Once a balancing valve is set, an adjustable stop inside its hollow stem limits how far the disc can reopen. Datum: the stem's foot, up positive.

- Stem: M8 x 1 female thread from 0 to 14.5 mm, with a 7 mm core; reamed 5.5 mm bore from 17.3 to 37.2 mm, then 5.3 mm to its end at 38 mm; narrower passage above.
- The stop goes in from below and is adjusted from above, by a standard hex key that must pass a 3.9 mm hole.
- The floor of the disc's bore is at -12.5 mm when shut and rises to -5 mm fully open. Any limit between must be possible, and the full lift must stay free when no limit is wanted.
- The disc does not turn while the stem does; its drag must not shift the setting.
- A forced wheel presses the disc on the stop with 2,200 N.
- Seal against water at 20.7 bar and 121 °C. 20,000 a year.

A 3 mm hex key measures 3.5 mm over its corners and passes the 3.9 mm hole, so the socket is 3 mm. The screw is turned from brass C360 and the socket broached over a deeper pilot hole.

At 42.5 mm long, with its top against the end of the bore, the tip is at -4.5 mm, 0.5 mm clear of the fully open disc. Run down 8 mm, it reaches the shut disc with 4.7 mm of full thread still engaged. A groove of 4 mm diameter squeezes a 1 mm O-ring by 25%. The ring is 6 mm across and passes the 7 mm thread core unharmed.

The tip narrows to a 3 mm flat. Drag there acts at about 1 mm radius, against thread friction at 3.7 mm, so the setting stays. The price is pressure: 2200 / 7.1 = 310 MPa can flatten the tip when the wheel is forced. That must be tested.

The model, in FreeCAD:

```python
"""Memory screw. Run down in the stem, its tip meets the floor of the disc and limits the lift. The tip is small, so that the disc's drag can't turn it.
Origin at the screw's tip, up positive; with the screw fully up, the stem's foot is at z = 4.5."""

import math
import FreeCAD as App
import Part
from FreeCAD import Vector

STOP_D = 8
MEMORY_L, MEMORY_D, MEMORY_TIP, MEMORY_THREAD, MEMORY_NOSE = 42.5, 5.42, (3, 2.5), 18.5, (4.9, 1.2)
MEMORY_RING, MEMORY_GROOVE, MEMORY_GROOVE_Z = (4, 1), 1.5, 35
MEMORY_KEY, KEY_DEPTH, KEY_PILOT = 3, 3, 3.5  # 3 mm hex key, ISO 2936
KEY_PLAY = 0.05


def point(d):
    """Length of a 118 degree drill point."""
    return d / 2 / math.tan(math.radians(59))


def turned(*outline):
    """Revolves an outline of (diameter, height), closed along its axis."""
    corners = [(d / 2, z) for d, z in outline]
    corners = [(0, corners[0][1])] * (corners[0][0] > 0) + corners + [(0, corners[-1][1])] * (corners[-1][0] > 0)
    wire = Part.makePolygon([Vector(x, 0, z) for x, z in corners + [corners[0]]])
    return Part.Face(wire).revolve(Vector(0, 0, 0), Vector(0, 0, 1), 360)


def ring(bore, outside, z, height):
    """A washer, or what a grooving tool takes."""
    base = Vector(0, 0, z)
    return Part.makeCylinder(outside / 2, height, base).cut(Part.makeCylinder(bore / 2, height, base))


def hexagon(af, z, height):
    """A hexagon with flats toward y."""
    r = af / 2 / math.cos(math.radians(30))
    corners = [Vector(r * math.cos(math.radians(a)), r * math.sin(math.radians(a)), z) for a in range(0, 360, 60)]
    return Part.Face(Part.makePolygon(corners + [corners[0]])).extrude(Vector(0, 0, height))


MEMORY_LOWER = [(MEMORY_TIP[0], 0), (STOP_D, MEMORY_TIP[1])]
MEMORY_UPPER = [(STOP_D, MEMORY_THREAD - 1.3), (MEMORY_D, MEMORY_THREAD), (MEMORY_D, MEMORY_L - MEMORY_NOSE[1]), (MEMORY_NOSE[0], MEMORY_L)]

floor = MEMORY_L - KEY_PILOT
screw = (
    turned(*MEMORY_LOWER, *MEMORY_UPPER)
    .cut(ring(MEMORY_RING[0], STOP_D, MEMORY_GROOVE_Z, MEMORY_GROOVE))
    .cut(turned((0, floor - point(MEMORY_KEY)), (MEMORY_KEY, floor), (MEMORY_KEY, MEMORY_L)))
    .cut(hexagon(MEMORY_KEY + KEY_PLAY, MEMORY_L - KEY_DEPTH, KEY_DEPTH))
)

result = screw
Part.show(result)
```
